- Grip surface between a robot's lifting plate and a plastic tote.
- The plate is 600 x 280 mm. Its straight sides run to y ±236, then 20 mm corners lead into bowed ends.
- Twelve countersunk screw heads lie flush in the plate and should be hidden.
- Two locators, 30 mm square, stand on the plate at y ±210 on its centre line. They are square for 6 mm above the plate, and the tote's pockets need at least 4 mm of that.
- The tote weighs up to 40 kg, and the robot brakes at 1.7 m/s².
- Oily parts may leak through a tote.
- One a robot, 1,500 a year.

Braking asks for a friction of 1.7 / 9.81 = 0.17, which dry rubber gives easily on plastic. With oil on the mat the friction can fall below that; the locators then hold the tote by its pockets, against at most 40 x 1.7 = 68 N. NBR stands oil, so a leaking tote doesn't swell it.

Thickness is limited by the locators: no more than 2 mm may cover their square part. I take 1 mm, which leaves 5 mm for the pockets and still hides the screw heads.

A flat sheet with two openings is die cut in one stroke, and the steel-rule die is simple to make. The mat is bonded on, so it needs no holes for screws. Its outline stays 1 mm inside the plate's edge, where a passing tote can't catch and peel it. The openings are 31 mm square, so each locator has 0.5 mm round it and the mat can be laid first.

The part in build123d (millimetres):

```python
"""Mat. The plate's grip face; it hides the screws."""

import math
from build123d import *

MAT_T = 1
PLATE_W, PLATE_L, PLATE_CORNER_Y, PLATE_R = 280, 600, 236, 20
LOCATOR_Y = 210
LOCATOR_BASE = 30
UP = (0, 0, 1)


def end_arc(corner_x, corner_y, apex):
    """Centre (y) and radius of the arc through the two corner centres and the apex between them."""
    sag = apex - corner_y
    radius = (corner_x ** 2 + sag ** 2) / (2 * sag)
    return apex - radius, radius


def outline(half_w, apex, corner_y, r, z=0):
    """A plan with straight sides, bowed ends and round corners."""
    corner_x = half_w - r
    centre, radius = end_arc(corner_x, corner_y, apex - r)
    swing = math.atan2(corner_y - centre, corner_x)
    mid, join = [(corner_x + r * math.cos(a), corner_y + r * math.sin(a)) for a in (swing / 2, swing)]
    edges = []
    for s in (1, -1):
        p = lambda x, y: Vector(s * x, s * y, z)
        edges += [Edge.make_line(p(half_w, -corner_y), p(half_w, corner_y)), Edge.make_three_point_arc(p(half_w, corner_y), p(*mid), p(*join)),
                  Edge.make_three_point_arc(p(*join), p(0, apex), p(-join[0], join[1])), Edge.make_three_point_arc(p(-join[0], join[1]), p(-mid[0], mid[1]), p(-half_w, corner_y))]
    return Wire(edges)


def plate_plan(inset=0):
    return Face(outline(PLATE_W / 2 - inset, PLATE_L / 2 - inset, PLATE_CORNER_Y, PLATE_R - inset))


def mat_plan():
    with BuildSketch() as plan:
        add(plate_plan(1))
        with Locations((0, LOCATOR_Y), (0, -LOCATOR_Y)):
            RectangleRounded(LOCATOR_BASE + 1, LOCATOR_BASE + 1, 1, mode=Mode.SUBTRACT)
    return plan.sketch.face()


with BuildPart() as part:
    extrude(mat_plan(), MAT_T, UP)

result = part.part
```
